- Guides one of three vertical posts of a 60 mm lift, and stops the lift at both ends. 600 a year.
- Datum: the tower's seat, on the post's axis.
- Seat: a faced pad 66 mm across on a base plate, with a 37 mm centre hole and four 7 mm holes on a 51 mm circle, screwed from below.
- Post: 25 mm. It runs in a bought flanged bush 25 x 32 x 25, flange 39 x 3.5, whose top must lie at 113 mm. A 36 mm collar on the post is at 115 mm when the lift is down, and lands on the bush as the lower stop.
- A disc 31 mm across and 8 mm thick is screwed under the post from below. Its top is at 20 mm when the lift is down and must be stopped at 82 mm.
- On one of the three, two M8 x 1 proximity switches look at the disc's edge, at heights of 12 and 80 mm.
- Loads: 1.3 kN sideways at the bush, and 18 kN upward, or 19 kN downward with the carriage's weight, if one stop takes the motor's full force.

The tower is turned from a sawn slug of 6061 and anodised. All three get both switch holes, so they stay alike.

The upper stop is a lip inside the bore, 5 mm thick with its underside at 82 mm. Its 27 mm bore passes the post but not the disc. The upper switch hole reaches 84 mm, so it cuts 2 mm into the lip. At 18 kN the lip shears over π x 32 x 5 = 503 mm², less 10 mm² for this hole, or 37 MPa. Below it the bore is 32 mm, so the disc rises freely and can be fitted through the base.

Above the lip the same 32 mm bore holds the bush, with 1 mm left under it. The tower ends at 109.5 mm, where the bush's flange sits. At the lower stop the collar presses through the flange on the ring between the 33 mm chamfer and its own 36 mm, 163 mm². At 19 kN that is 117 MPa, about half the yield strength of 6061-T6.

The foot is 62 mm across, to hold four M6 threads on the 51 mm circle. Above 30 mm they have ended, and 52 mm is enough. A 36 mm spigot has 0.5 mm of play all round in the base, so the tower can line up on its post.

The part in CadQuery (millimetres):

```python
"""Guide tower."""

import cadquery as cq

PITCH = {3: 0.5, 4: 0.7, 5: 0.8, 6: 1, 8: 1.25}  # coarse threads, ISO 261
LEAD_IN = 0.5
BASE_Z = 22
BASE_T = 8
BASE_TOP = BASE_Z + BASE_T
STROKE, OVERRUN = 60, 2  # the hard stops lie so far beyond the stroke
SPIGOT_D = 36
SPIGOT_L = 4
TOWER_PAD_T = 5
TOWER_Z = BASE_TOP + TOWER_PAD_T
COLLAR_Z = 150
GUIDE_D = 62
GUIDE_PCD = 51
GUIDE_BUSH = 32
GUIDE_BUSH_L = 25
GUIDE_FLANGE_T = 3.5
GUIDE_BODY, GUIDE_FOOT = 52, 30
BUSH_Z, LIP_BORE, LIP_T, LIP_GAP = COLLAR_Z - OVERRUN, 27, 5, 1  # a lip in each guide tower is the upper stop
LIP_Z = BUSH_Z - GUIDE_BUSH_L - LIP_GAP - LIP_T
POST_END = LIP_Z - STROKE - OVERRUN
DISC_T = 8
SWITCH_D = 8
SWITCH_ZS = (POST_END - DISC_T, POST_END + STROKE)  # each sees an edge of the disc at its end of the stroke, short of the hard stop
TOWER_TAP = 15
TOWER_DRILL = 19


def revolved(points):
    """A half section (radius, z) revolved about z."""
    return cq.Workplane("XZ").polyline(points).close().revolve(360, (0, 0, 0), (0, 1, 0))


def tapped_hole(m, thread, depth):
    """A blind tapped hole, upwards from z = 0: the thread, then the core hole with its point."""
    core = (m - PITCH[m]) / 2
    return revolved([(0, 0), (0, depth + 0.6 * core), (core, depth), (core, thread), (m / 2, thread), (m / 2, 0)])


GUIDE_H, LIP_H = BUSH_Z - GUIDE_FLANGE_T - TOWER_Z, LIP_Z - TOWER_Z
SPIGOT = [(SPIGOT_D / 2 - LEAD_IN, -SPIGOT_L), (SPIGOT_D / 2, LEAD_IN - SPIGOT_L), (SPIGOT_D / 2, 0)]
GUIDE_OUTSIDE = [*SPIGOT, (GUIDE_D / 2, 0), (GUIDE_D / 2, GUIDE_FOOT), (GUIDE_BODY / 2, GUIDE_FOOT), (GUIDE_BODY / 2, GUIDE_H)]
GUIDE_INSIDE = [(GUIDE_BUSH / 2 + LEAD_IN, GUIDE_H), (GUIDE_BUSH / 2, GUIDE_H - LEAD_IN), (GUIDE_BUSH / 2, LIP_H + LIP_T), (LIP_BORE / 2, LIP_H + LIP_T), (LIP_BORE / 2, LIP_H), (GUIDE_BUSH / 2, LIP_H), (GUIDE_BUSH / 2, -SPIGOT_L)]

taps = (
    cq.Workplane("XY")
    .polarArray(GUIDE_PCD / 2, 45, 360, 4)
    .eachpoint(tapped_hole(6, TOWER_TAP, TOWER_DRILL).val())
)

# M8 x 1 for the limit switches
switches = (
    cq.Workplane("XZ")
    .pushPoints([(0, z - TOWER_Z) for z in SWITCH_ZS])
    .circle(SWITCH_D / 2)
    .extrude(GUIDE_D)
)

result = revolved(GUIDE_OUTSIDE + GUIDE_INSIDE).cut(taps).cut(switches)
```
